This is the visible upper hull of a pool robot. It floods in use and lies in the sun afterwards.

Datum: x = 0 at the large wheels' axle, y = 0 in the middle, z = 0 on the pool floor.
- **Tub:** the shell laps outside its rim, at z 171 from x 30 on. 4.2 mm screws at (14, ±135), joint z 192, from below; and at (292.5, ±106), joint z 185, from above.
- **Tracks:** 68 mm radius round (0, z 68), outside y ±163.5.
- **Filter basket:** lifts out at x 211; 126 x 231 mm over its panels and lugs.
- **Lid:** 4 mm hinge pins at x 311, z 236, y ±49 to ±75; opens 100° and must stop there.
- **Handle:** screws at (38, ±104) and (38, ±115). 170 N at x -5, z 260, pulling up and forward: 136 N up and 102 N toward -x.
- **Side outlets:** barbs at x 69.3 and 120.9, y ±115, z 207, need 0.8 mm catches.
- **Top cover:** 4.2 mm screws at (124, ±121), from above.
- **Cable tray:** lies on the deck under the handle's feet. Its bowl, the room for the hand, sinks to z 209.5 between y ±51.5, and reaches back to x 44.5.
- **Floats:** foam blocks at x 158 to 262, y ±118 to ±141, z 160 to 220. Slots in their tops, 9.2 x 2.4 mm and 36 deep, press onto tabs at x 180 and 240.

30,000 a year.

A white hull in the sun and chlorine calls for ASA, which holds its colour. One moulding with 3 mm walls carries lid, handle and side outlets.

The walls lean inward as they rise, so the shell leaves its mould downward. Only the two outlet windows need slides.

The lift pulls just ahead of the front screws. Its 102 N forward is shared by all four joints, about 26 N across each, and tips some load off the front. That leaves about 60 N of pull on each front screw, or 90 N if the same 170 N pulled straight up. The front screws bite 13 mm into bosses that hang from the deck, at under 1 MPa in the threads. The rear screws go down wells 9.4 mm wide, reached with the lid open.

The hatch is 234 mm wide, which leaves the basket's lugs at least 1.5 mm a side. The wheel arches have a 70 mm radius, 2 mm clear of the tracks.

Each lid pin lies in a cradle that is open above, under an arch that is open below, so the hinge needs no slide. Two lugs with gussets stop the lid at 100°. Beside each outlet two fingers, 2 mm thick and 9 wide, hang from the deck and spring aside for its barbs.

The model, in CadQuery:

```python
"""Shell."""

from math import atan2, degrees, hypot, radians, sin, tan
import cadquery as cq

WALL, SHELL_WALL = 2.5, 3
DRAFT, SHUT_OFF = 0.6, 3
SIDES = (-1, 1)
SCREW_HOLE, PILOT, BOSS_D, HEAD_ROOM = 4.5, 3.3, 8.4, 9.4        # for 4.2 thread-forming screws
PIN_D = 4
PIN_PLAY = 0.3
LARGE_R = 61
LARGE_Z = 68
TRACK_Y = 163.5
SHELL = [(70, -58, 351, 181, 27, 29, 35, 40, 4, 8), (103, -49, 349, 180, 26, 29, 35, 40, 4, 8), (134, -38, 347, 178, 24, 28, 35, 40, 4, 8),
         (171, -23, 343, 171, 20, 28, 33, 39, 4, 8), (200, -11, 337, 163, 17, 27, 31, 38, 4, 8), (222, -2, 331, 153, 15, 27, 29, 36, 4, 8),
         (250, 10, 321, 137, 13, 26, 27, 34, 4, 8), (290, 28, 305, 111, 11, 24, 25, 32, 4, 8)]
WAIST_X = 130
SHELL_EDGE, SHELL_EDGE_R = [(-70, 78), (-16, 78), (-10, 126), (5, 144), (128, 120), (400, 182)], [0, 0, 10, 22, 70, 0, 0, 0]
DECK_Z, DECK_SLOPE = 229.5, 0.06
HATCH = (146, 284, 117)                                          # x from, x to, half width
FRONT_SCREW, REAR_SCREW = (14, 135, 192), (292.5, 106, 185)      # from below, and from above under the lid: x, half distance, joint
SEAM_GAP = 0.6
TONGUE_HALF, TONGUE_Z, TONGUE_SIDE_Z = 65, 212, 219
HINGE_X = 311
HINGE_Z = 236
LID_STOP = (286, 297, 233, 238)
SCOOP = (42, 49, 212)                                            # room for the hand, 32 under the grip: rear x, half width, floor
COVER_SCREW = (124, 121)
HANDLE_SCREWS = [(38, 104), (38, 115)]
OUTLET = [(66, 217), (71, 167), (147, 192), (145, 223)]
OUTLET_R = 10
OUTLET_LAP = 2.5
OUTLET_CATCH = ((69.3, 120.9), 115, 207)                         # x of the shell's two fingers beside each neck, y, z
OUTLET_FINGER, OUTLET_BARB = (2, 9), (0.8, 6)                    # thick and wide; overlap and height
FLOAT = (158, 262, 118, 141, 160, 220)
FLOAT_PINS = (180, 240)


def both_sides(spots):
    return [(x, s * y, *rest) for x, y, *rest in spots for s in SIDES]


def group(shapes):
    """Several solids on one stack, to be joined or cut together."""
    return cq.Workplane().newObject(list(shapes))


def outward(side, x=0, y=0, z=0):
    """The place of a piece whose own z points out of that side of the robot."""
    return cq.Location(cq.Vector(x, side * y, z), cq.Vector(1, 0, 0), -90 * side)


def rod(d, z0, z1, at=(0, 0), draft=0):
    """A round post or hole, d across at z0 and narrowing toward z1."""
    foot, way, high = cq.Vector(*at, z0), cq.Vector(0, 0, 1 if z1 > z0 else -1), abs(z1 - z0)
    if draft:
        return cq.Solid.makeCone(d / 2, d / 2 - high * tan(radians(draft)), high, foot, way)
    return cq.Solid.makeCylinder(d / 2, high, foot, way)


def pilot(z0, z1, at=(0, 0), d=PILOT):
    """A cored hole for a thread-forming screw, which enters at z0."""
    return rod(d + 0.1, z0, z1, at, DRAFT)


def outline(points, r=0):
    """A closed outline with its corners rounded by r, or each by its own."""
    corners, edges = [cq.Vector(*p) for p in points], []
    radii, ends = r if isinstance(r, (list, tuple)) else [r] * len(points), []
    for k, (corner, radius) in enumerate(zip(corners, radii)):
        back, on = (corners[k - 1] - corner).normalized(), (corners[(k + 1) % len(corners)] - corner).normalized()
        half = back.getAngle(on) / 2
        middle = corner + (back + on).normalized() * (radius / sin(half) - radius) if radius else corner
        ends.append((corner + back * (radius / tan(half)), middle, corner + on * (radius / tan(half))))
    for k, arc in enumerate(ends):
        edges += [cq.Edge.makeThreePointArc(*arc)] if radii[k] else []
        edges.append(cq.Edge.makeLine(arc[2], ends[(k + 1) % len(ends)][0]))
    return cq.Wire.assembleEdges(edges)


def extruded(wire, way):
    return cq.Solid.extrudeLinear(cq.Face.makeFromWires(wire), cq.Vector(*way))


def inset(points, by):
    """The corners of an anticlockwise outline, moved in."""
    moved = []
    for k, p in enumerate(points):
        here = cq.Vector(*p)
        a, b = (here - cq.Vector(*points[k - 1])).normalized(), (cq.Vector(*points[(k + 1) % len(points)]) - here).normalized()
        shift = cq.Vector(-a.y - b.y, a.x + b.x, 0) * (by / (1 + a.dot(b)))
        moved.append((p[0] + shift.x, p[1] + shift.y))
    return moved


def prism(points, z0, z1, r=0, draft=0, by=0):
    """An anticlockwise outline, set in by `by`, from z0 to z1 and narrowing toward z1."""
    radii = r if isinstance(r, (list, tuple)) else [r] * len(points)

    def ring(z, more):
        return outline([(*p, z) for p in inset(points, more)], [max(v - more, 0.3) if v else 0 for v in radii])

    if not draft:
        return extruded(ring(z0, by), (0, 0, z1 - z0))
    return cq.Solid.makeLoft([ring(z0, by), ring(z1, by + abs(z1 - z0) * tan(radians(draft)))], True)


def slab(x0, x1, y0, y1, z0, z1, r=0, draft=0, by=0):
    """A block with round corners, as given at z0 and narrowing toward z1."""
    (x0, x1), (y0, y1) = sorted((x0, x1)), sorted((y0, y1))
    return prism([(x0, y0), (x1, y0), (x1, y1), (x0, y1)], z0, z1, r, draft, by)


def across(points, y0=-250, y1=250, r=0):
    """A side profile in x and z, drawn across the robot."""
    return extruded(outline([(x, y0, z) for x, z in points], r), (0, y1 - y0, 0))


def lengthwise(points, x0, x1):
    """An end profile in y and z, drawn along the robot."""
    return extruded(outline([(x0, y, z) for y, z in points]), (x1 - x0, 0, 0))


def below(x, z, slope):
    """All that lies under a slope through x, z."""
    return across([(-150, z + slope * (-150 - x)), (-150, -300), (450, -300), (450, z + slope * (450 - x))])


def between(rows, at):
    """A row of a table at any first value, on curves that never overshoot."""
    rates = [[(v - u) / (b[0] - a[0]) for u, v in zip(a, b)] for a, b in zip(rows, rows[1:])]
    slopes = [rates[0], *([2 * p * q / (p + q) if p * q > 0 else 0 for p, q in zip(a, b)] for a, b in zip(rates, rates[1:])), rates[-1]]
    k = min(max(sum(row[0] <= at for row in rows) - 1, 0), len(rows) - 2)
    h = rows[k + 1][0] - rows[k][0]
    t = (at - rows[k][0]) / h
    return [(1 + 2 * t) * (1 - t) ** 2 * a + t * (1 - t) ** 2 * h * p + t * t * (3 - 2 * t) * b + t * t * (t - 1) * h * q
            for a, b, p, q in zip(rows[k], rows[k + 1], slopes[k], slopes[k + 1])][1:]


def plan(z, row, by=0):
    """Eight arcs, anticlockwise from the near side: bowed sides and ends, and round corners; set in by `by`."""
    x0, x1, half, bow0, bow1, r0, r1, in0, in1 = row
    points = [(x0 + bow0, in0 - half), (WAIST_X, -half), (x1 - bow1, in1 - half), (x1, 0), (x1 - bow1, half - in1), (WAIST_X, half), (x0 + bow0, half - in0), (x0, 0)]
    points = [cq.Vector(x, y, 0) for x, y in points]
    face = cq.Face.makeFromWires(cq.Wire.assembleEdges([cq.Edge.makeThreePointArc(*(points * 2)[k:k + 3]) for k in (0, 2, 4, 6)]))
    for radius, x in ((r0, x0 + bow0), (r1, x1 - bow1)):
        face = face.fillet2D(radius, [v for v in face.Vertices() if abs(v.X - x) < 0.001])

    def bearing(edge):
        p = edge.positionAt(0.5)
        return (degrees(atan2(p.y, p.x - WAIST_X)) + 115) % 360

    middle, arcs = cq.Vector(WAIST_X, 0, 0), []
    for edge in sorted(face.Edges(), key=bearing):
        center = edge.arcCenter()
        three = [p + (center - p).normalized() * by for p in (edge.positionAt(u) for u in (0, 0.5, 1))]
        three = three if (three[0] - middle).cross(three[2] - middle).z > 0 else three[::-1]
        arcs.append(cq.Edge.makeThreePointArc(*[p + cq.Vector(0, 0, z) for p in three]))
    return arcs


def envelope(by=0):
    """The shell's outer form, run on past its edges; `by` inside it."""
    rings = []
    for z in range(SHELL[0][0], SHELL[-1][0] + 1, 22):
        lean = (between(SHELL, z - 5)[2] - between(SHELL, z + 5)[2]) / 10
        rings.append(cq.Wire.assembleEdges(plan(z, between(SHELL, z), by * hypot(1, lean))))
    return cq.Solid.makeLoft(rings)


def deck(x):
    return DECK_Z + DECK_SLOPE * x


def under_deck(lift=0):
    return below(0, DECK_Z + lift, DECK_SLOPE)


def under_edge(edge, r=0):
    return across([*edge, (edge[-1][0], -40), (edge[0][0], -40)], r=r)


def tongue(more=0):
    """The lid's tongue in the shell's rear wall. Its lower edge is bevelled, so that it can swing in."""
    x, half = 334 + 10, TONGUE_HALF + more
    low = [cq.Vector(x, y, z + 10 - 2 * more) for y, z in ((-half, TONGUE_SIDE_Z + 7), (0, TONGUE_Z), (half, TONGUE_SIDE_Z + 7))]
    high = [cq.Vector(x, s * (half + 1.5), 330 + 10) for s in SIDES]
    wire = cq.Wire.assembleEdges([cq.Edge.makeThreePointArc(*low), cq.Edge.makeLine(low[2], high[1]),
                                  cq.Edge.makeLine(high[1], high[0]), cq.Edge.makeLine(high[0], low[0])])
    return extruded(wire, (-66, 0, -66))


def outlet_windows():
    near = prism(OUTLET, 180, 130, OUTLET_R, DRAFT, OUTLET_LAP - 0.7).moved(outward(-1))
    return [near, near.mirror("XZ")]


def outlet_fingers():
    """Two fingers hang from the deck beside each outlet's neck, and spring aside for its barbs."""
    (ends, y, z), (thick, wide) = OUTLET_CATCH, OUTLET_FINGER
    section = [(0, 0), (thick, 0), (thick, wide), (thick / 2, wide), (0, wide - 3)]
    near = [prism([(x + way * u, -y - v) for u, v in section[::-way]], z - OUTLET_BARB[1] / 2, 250, 0, -DRAFT) for way, x in zip(SIDES, ends)]
    return [*near, *(finger.mirror("XZ") for finger in near)]


def hinge_slots():
    """Each lid pin lies in a cradle that is open above, and under an arch that is open below."""
    half, y = (PIN_D + PIN_PLAY) / 2, TONGUE_HALF + 6
    above = [slab(HINGE_X - half, HINGE_X + half, s * (y - 7), s * y, HINGE_Z - half, 260, draft=-DRAFT) for s in SIDES]
    above += [slab(HINGE_X - half, HINGE_X + half, s * (y - 1), s * (y + 4.6), HINGE_Z + half + WALL, 260, draft=-DRAFT) for s in SIDES]
    above += [slab(HINGE_X, HINGE_X + 8, s * (y - 7), s * (y + 6), deck(HINGE_X) - 0.6, 260) for s in SIDES]     # the lid's rear edge swings over here
    return above, [slab(HINGE_X - half, HINGE_X + half, s * (y - 0.5), s * (y + 4.6), HINGE_Z + half, 225, draft=-DRAFT) for s in SIDES]


def lid_stop(side):
    """A lug that the tail of the lid's cheek meets when the lid stands open, past its balance."""
    x0, x1, z0, z1 = LID_STOP
    return slab(x0, x1, side * (TONGUE_HALF - 5.5), side * (TONGUE_HALF + 2), z0, z1)


def stop_bracket(side):
    """The wall and gussets that tie the lug to the deck and to the hinge's block."""
    x0, x1, z0, _ = LID_STOP
    slope = lengthwise([(side * y, z) for y, z in ((TONGUE_HALF, z0), (TONGUE_HALF + 5, z0), (TONGUE_HALF + 32, 247), (TONGUE_HALF, 247))], x0 - 5, x1 + 5)
    return [slab(x0 - 1.5, HINGE_X - 4, side * TONGUE_HALF, side * (TONGUE_HALF + 5.2), 250, z0, draft=DRAFT),
            *(slab(x - 1.4, x + 1.4, side * (TONGUE_HALF + 3), side * (TONGUE_HALF + 30), 250, z0, draft=DRAFT).intersect(slope) for x in (x0 + 1, x1))]


def wheel_arches():
    return [rod(2 * (LARGE_R + 9), TRACK_Y - 2, 200).moved(outward(s, 0, 0, LARGE_Z)) for s in SIDES]


def hatch():
    x0, x1, half = HATCH
    front = 10.5
    return prism([(front, -92), (54, -92), (54, -110), (x0 - 12, -110), (x0 - 4, -half), (x1, -half), (x1, half), (x0 - 4, half), (x0 - 12, 110), (54, 110), (54, 92), (front, 92)],
                 215, 260, [16, 0, 0, 0, 0, 10, 10, 0, 0, 0, 0, 16], -DRAFT)


def rear_wells():
    return [rod(HEAD_ROOM, z + 3, 260, (x, y), -DRAFT) for x, y, z in both_sides([REAR_SCREW])]


def scoop(by=0):
    """The hollow under the handle, open to the front."""
    x, half, floor = SCOOP
    bowl = slab(-40, x, -half, half, deck(x) + 4, floor + by, 13, SHUT_OFF, by)
    return cq.Workplane(obj=bowl).faces("<Z").edges().fillet(5 - by).val()


inside = (
    cq.Workplane()
    .union(group(rod(d, z, 255, (x, y), -DRAFT) for d, screw in ((BOSS_D, FRONT_SCREW), (HEAD_ROOM + 4.6, REAR_SCREW)) for x, y, z in both_sides([screw])))
    .union(group(rod(BOSS_D, 250, deck(x) - 14, (x, y), DRAFT) for x, y in both_sides([COVER_SCREW])))
    .union(group(rod(10, deck(x) - 3.5, 250, (x, y)) for x, y in both_sides(HANDLE_SCREWS)))
    .union(group(slab(x - 5, x + 5, s * (FLOAT[2] + 10), s * (FLOAT[2] + 13), 250, FLOAT[5] - 35, draft=DRAFT) for x in FLOAT_PINS for s in SIDES))
    .union(group(slab(HINGE_X - 4.8, HINGE_X + 4.8, s * (TONGUE_HALF - 2), s * (TONGUE_HALF + 13.5), 255, HINGE_Z - 5.5, draft=DRAFT) for s in SIDES))
    .union(group(part for s in SIDES for part in stop_bracket(s)))
    .union(group(outlet_fingers()))
)
room = cq.Workplane(obj=envelope(SHELL_WALL)).intersect(under_deck(-SHELL_WALL)).cut(inside)

shell = (
    cq.Workplane(obj=envelope())
    .intersect(under_deck())
    .cut(room)
    .cut(under_edge(SHELL_EDGE, SHELL_EDGE_R))
    .cut(group([hatch(), scoop(-WALL - 0.2), *outlet_windows(), *wheel_arches(), *rear_wells()]))
    .cut(tongue(SEAM_GAP))
    .union(group(lid_stop(s) for s in SIDES))
)
for slots in hinge_slots():
    shell = shell.cut(group(slots))
shell = (
    shell
    .cut(group(pilot(z, z + 24, (x, y)) for x, y, z in both_sides([FRONT_SCREW])))
    .cut(group(rod(SCREW_HOLE, z, z + 3, (x, y)) for x, y, z in both_sides([REAR_SCREW])))
    .cut(group(pilot(deck(x) + 1, deck(x) - 12, (x, y)) for x, y in both_sides([COVER_SCREW])))
    .cut(group(rod(SCREW_HOLE, 220, 250, at) for at in both_sides(HANDLE_SCREWS)))
)

result = shell
```
